- Closes the front of an actuator's square tube and steadies the push rod.
- The tube is 30 mm square outside with 3.5 mm corner radii, and 26 mm inside. Its centre lies 2.5 mm below the rod's axis. Small ledges, 0.8 × 1.3 mm, run along the inside at the bottom corners.
- The rod is 18 mm, polished, and slides 120 mm at 6 mm/s. It presses sideways with up to 100 N.
- A rubber wiper, 21.5 mm outside and 2 mm thick, sits round the rod at the front.
- A 2.9 mm tapping screw enters from below, 8 mm left of centre as seen from the front, and 3.2 mm behind the tube's end.
- Room: inside the tube a circuit board ends 8.2 mm from the front. Outside, the rod's end fitting comes to 4.8 mm from the tube when retracted.
- Splash water; 2,000 a year.

A plug, a plain bearing and a seal housing fit into one moulding. PA6 slides well on a polished rod. Spread over 18 × 9.5 mm, 100 N would be 0.6 MPa; the tapered bore bears at its narrow end first, but even over 2 mm of length that is only 2.8 MPa.

The plug goes 8 mm into the tube, just short of the board. Its corners have a 6 mm radius, so they pass the ledges. The flange covers the tube's end and is 3.5 mm thick, which leaves 1.3 mm to the retracted end fitting. Sealant between guide and tube keeps splash water out of the joint.

The bore tapers from 18.5 mm inside to about 18.3 mm at the wiper's recess, as the core's draft asks, so the rod is guided closest near the wiper. The wiper's recess is open to the front, and a new one can be fitted with the guide in place. The wiper is glued in, as the rod would otherwise drag it out.

Below the rod the plug is cored out round a boss 5.8 mm wide, to avoid thick sections that would sink. A slide forms the boss's 2.1 mm pilot hole for the tapping screw.

The part in build123d (millimetres):

```python
"""Rod guide."""

import math
from build123d import *

RIGHT, LEFT = SIDES = (-1, 1)
TUBE = 30
TUBE_WALL = 2
TUBE_R = 3.5
TUBE_DROP = 2.5
GUIDE_T, GUIDE_L, GUIDE_PILOT, GUIDE_SCREW, GUIDE_SCREW_BACK, WIPER_D, WIPER_T = 3.5, 8, 8.1, 8, 3.2, 21.5, 2
ROD_D = 18
DRAFT = 1.5
SLOPE = math.tan(math.radians(DRAFT))


def outline(corners):
    """A face through corners (x, y) or (x, y, fillet radius)."""
    points, runs = [Vector(c[:2]) for c in corners], []
    for k, (corner, p) in enumerate(zip(corners, points)):
        if len(corner) == 2:
            runs.append([p])
            continue
        a, b = (points[k - 1] - p).normalized(), (points[(k + 1) % len(points)] - p).normalized()
        half, r = math.acos(a.dot(b)) / 2, corner[2]
        runs.append([p + a * (r / math.tan(half)), p + (a + b).normalized() * (r / math.sin(half) - r), p + b * (r / math.tan(half))])
    edges = []
    for run, after in zip(runs, runs[1:] + runs[:1]):
        if len(run) == 3:
            edges.append(Edge.make_three_point_arc(*run))
        edges.append(Edge.make_line(run[-1], after[0]))
    face = Face(Wire(edges))
    return face if face.normal_at().Z > 0 else -face


def rod(d, at, way, length):
    return Solid.make_cylinder(d / 2, length, Plane(at, z_dir=way))


def cone(d, at, way, length, slope=-SLOPE):
    return Solid.make_cone(d / 2, d / 2 + slope * length, length, Plane(at, z_dir=way))


def drafted(corners, z0, z1, draft=DRAFT):
    """A prism that narrows from z0 to z1."""
    return Solid.extrude_taper(Pos(0, 0, z0) * (outline(corners) if z1 > z0 else -outline(corners)), (0, 0, z1 - z0), draft)


def oblong(length, width, r):
    return [(a * length / 2, b * width / 2, r) for a, b in ((-1, -1), (1, -1), (1, 1), (-1, 1))]


TUBE_IN = TUBE - 2 * TUBE_WALL
TUBE_FLOOR = -TUBE_DROP - TUBE_IN / 2


def guide_pilot():
    return cone(2.1, (-GUIDE_SCREW, TUBE_FLOOR + GUIDE_PILOT, -GUIDE_SCREW_BACK), (0, -1, 0), GUIDE_PILOT + 22, 0.012)


drop = lambda corners: [(x, y - TUBE_DROP, r) for x, y, r in corners]
outer, inner = (side * 2.9 - GUIDE_SCREW for side in SIDES)  # the screw's boss
with BuildPart() as guide:
    add(drafted(drop(oblong(TUBE, TUBE, TUBE_R)), 0, GUIDE_T))
    fillet(guide.faces().sort_by(Axis.Z)[-1].edges(), 0.6)
    add(drafted(drop(oblong(TUBE_IN - 0.1, TUBE_IN - 0.1, 6)), 0, -GUIDE_L, 0.6))
    add([cone(ROD_D + 0.5, (0, 0, -GUIDE_L), (0, 0, 1), GUIDE_L + GUIDE_T, -0.011), rod(WIPER_D, (0, 0, GUIDE_T), (0, 0, -1), WIPER_T)], mode=Mode.SUBTRACT)
    pocket = drafted([(inner, -5, 0.8), (inner, TUBE_FLOOR + 2.2, 0.8), (11, TUBE_FLOOR + 2.2, 4), (11, -5, 0.8)], -GUIDE_L, 1, 0.7)
    add(pocket - cone(ROD_D + 3.8, (0, 0, -GUIDE_L), (0, 0, 1), GUIDE_L + 2, SLOPE), mode=Mode.SUBTRACT)
    add(drafted([(outer, -5, 0.8), (-TUBE / 2, -5), (-TUBE / 2, -TUBE), (outer, -TUBE)], -GUIDE_L, 0, 0.7), mode=Mode.SUBTRACT)
    add(guide_pilot(), mode=Mode.SUBTRACT)

result = guide.part
```
